- The handle at the mouth of a chipper's hopper, used to tip the machine onto its wheels and pull it along.
- Datum: middle of the mouth's upper inner edge; x across, f outward along the hopper, d down at right angles to its top.
- Mouth: x ±124, d 0 to about 240; it must stay open for branches.
- Upper support: the underside of a flat plate at d 2, from f −52 to 0, ±114 mm wide at the back and ±121 at the front. Bolt heads at x ±50, f −27.
- Lower support: a tray whose upper face starts at f 0, d 238, falls 24.5 degrees outward and ends at f 60; 248 mm wide between 8 mm rims.
- Load: 150 N anywhere.
- Gloved hands need 45 mm behind the grip.
- Outdoors; 3,000 a year.

One bent tube frames the mouth and ties both supports together. Two arms lie under the upper plate, two uprights stand ahead of the mouth, and a crossbar rests on the tray. The user holds the uprights, which have 160 mm of straight tube each and 51 mm of room behind them.

The uprights are 260 mm apart between centres. That leaves 244 mm clear, nearly the mouth's full width. The arms splay 14 degrees to reach them from inside the hopper.

Steel tube of 16 x 1.2 mm is enough: 150 N halfway up a 246 mm upright gives 9.2 N m, and over 192 mm³ that is 48 MPa. The bends are 50 mm at the top and 35 mm at the bottom, both more than two diameters. The lower bends lift the tube over the tray's rims. The tube is welded to its supports and powder coated.

The part in CadQuery (millimetres):

```python
"""Grip. The brief's datum lies at (0, 650, 28.5): x is across, y runs outward like f, and z runs up, against d."""

from math import radians, tan
import cadquery as cq


def slope(angle):
    return tan(radians(angle))


SHEET = 2
INLET_W = 96
INLET_T = 6
FLANGE_T = 6
GASKET_GAP = 1.7
HOPPER_T = 1.5
HOPPER_TOP = 30
THROAT_LOW = -70
KINK_W = 468
FLOOR_FALL = 9.5
MOUTH_FALL = 24.5
GRIP_D, GRIP_WALL, GRIP_X, GRIP_W, GRIP_ROOT, GRIP_SPLAY, GRIP_R = 16, 1.2, 130, 709, 612, 14, (50, 35)
FLANGE_W = INLET_W + INLET_T + GASKET_GAP
THROAT_W = FLANGE_W + FLANGE_T
KINK_T = THROAT_LOW - (KINK_W - THROAT_W) * slope(FLOOR_FALL)
CEILING = HOPPER_TOP - HOPPER_T
APRON = cq.Location((0, KINK_W, KINK_T), (-MOUTH_FALL, 0, 0))


def side_view(frame, y, z):
    point = (frame * cq.Location((0, y, z))).toTuple()[0]
    return (point[1], point[2])


def rounded_path(points, radii):
    """Open polyline in space with an arc of the given radius at each inner corner."""
    points = [cq.Vector(*p) for p in points]
    edges = []
    start = points[0]
    for before, corner, after, radius in zip(points, points[1:], points[2:], radii):
        back = (before - corner).normalized()
        ahead = (after - corner).normalized()
        setback = radius / tan(back.getAngle(ahead) / 2)
        arc_start = corner + back * setback
        arc_end = corner + ahead * setback
        edges.append(cq.Edge.makeLine(start, arc_start))
        edges.append(cq.Edge.makeTangentArc(arc_start, back * -1, arc_end))
        start = arc_end
    edges.append(cq.Edge.makeLine(start, points[-1]))
    return cq.Wire.assembleEdges(edges)


def grip_points():
    top, root = CEILING - SHEET - GRIP_D / 2, GRIP_X - (GRIP_W - GRIP_ROOT) * slope(GRIP_SPLAY)
    w, t = side_view(APRON, 0, HOPPER_T + SHEET + GRIP_D / 2)
    low = t - (GRIP_W - w) * slope(MOUTH_FALL)
    side = [(root, GRIP_ROOT, top), (GRIP_X, GRIP_W, top), (GRIP_X, GRIP_W, low)]
    return [(-x, y, z) for x, y, z in side] + side[::-1]


points = grip_points()
path = rounded_path(points, GRIP_R + GRIP_R[::-1])
d = GRIP_D
wall = GRIP_WALL

start_dir = cq.Vector(*points[1]) - cq.Vector(*points[0])

result = (
    cq.Workplane(cq.Plane(origin=points[0], xDir=(0, 0, 1), normal=start_dir))
    .circle(d / 2)
    .circle(d / 2 - wall)
    .sweep(path, transition="transformed")
)
```
